A transformer's oil radiator hangs from two valves on the tank wall. Its upper inlet pipe runs level from the flange, and a riser stands on it over a hole of 76 mm. The hole weakens the pipe, so we need a brace in the corner between riser and flange.

Take as datum the point where the riser's front meets the pipe's crown. Both pipes are steel, 88.9 × 5. The riser's front is straight for 400 mm upward. The steel flange's back face is 29.55 mm forward of the datum, and its top edge 30.55 mm above it. Welds already fill both lower corners.

The full radiator weighs 11.7 kN, centred 870 mm out, on valves 2,000 mm apart. The upper valve therefore pulls with 11.7 × 0.87 / 2.0 = 5.1 kN. We estimate 1.3 kNm at the riser's foot, still to be tested, with this corner in tension. It works outdoors, with oil at up to 105 °C. Yearly need: 1,000.

The corner is pulled open, so a flat plate in the plane of both pipes does the work. It ties the riser's front to the pipe's crown and the flange, ahead of the hole. I chose S235, 10 mm thick, because it welds readily to all three. Laser cutting gives the whole outline without a tool, which suits 1,000 a year, and tumbling takes off the burrs.

The plate is 29.35 mm wide at the foot, which leaves about 0.2 mm in all between riser and flange. Both lower corners are cut off by 6 mm to clear the welds there. The front edge meets the flange from 6 to 25 mm up. If the valve's whole pull passed there, it would give 5,100 / (19 × 10) = 27 MPa; bending adds to that and must be tested. Above it, 5 mm of flange stays free for the weld to wrap round.

The plate rises 270 mm up the riser and tapers to 5 mm, so its stiffness fades out gradually. The blunt tip leaves metal to weld.

The part in FreeCAD (millimetres):

```python
"""Gusset. Ties the riser (x = 0) to the inlet pipe (y = 0) and the upper flange."""

import FreeCAD as App
import Part
from FreeCAD import Vector

WELD_GAP = 0.1  # weld beads are left off
PIPE_D = 88.9
RISER_Y = 12  # the riser's axis, measured along the inlet pipe like FLANGE_Y
GUSSET_H, GUSSET_T, GUSSET_TIP = 270, 10, 5
GUSSET_TOE, GUSSET_SNIPE = 25, 6  # its edge on the flange; its corners clear the pipes' welds
FLANGE_T = 18
FLANGE_Y = -80
PIPE_R = PIPE_D / 2
SADDLE_R = PIPE_R + WELD_GAP
GUSSET_Y = RISER_Y - SADDLE_R
GUSSET_FOOT = GUSSET_Y - (FLANGE_Y + FLANGE_T) - WELD_GAP
GUSSET = [(GUSSET_SNIPE, 0), (GUSSET_FOOT - GUSSET_SNIPE, 0), (GUSSET_FOOT, GUSSET_SNIPE), (GUSSET_FOOT, GUSSET_TOE),
          (GUSSET_TIP, GUSSET_H), (0, GUSSET_H), (0, GUSSET_SNIPE)]

points = [Vector(x, y, -GUSSET_T / 2) for x, y in GUSSET]
profile = Part.Face(Part.makePolygon(points + points[:1]))
gusset = profile.extrude(Vector(0, 0, GUSSET_T))

result = gusset
Part.show(result)
```
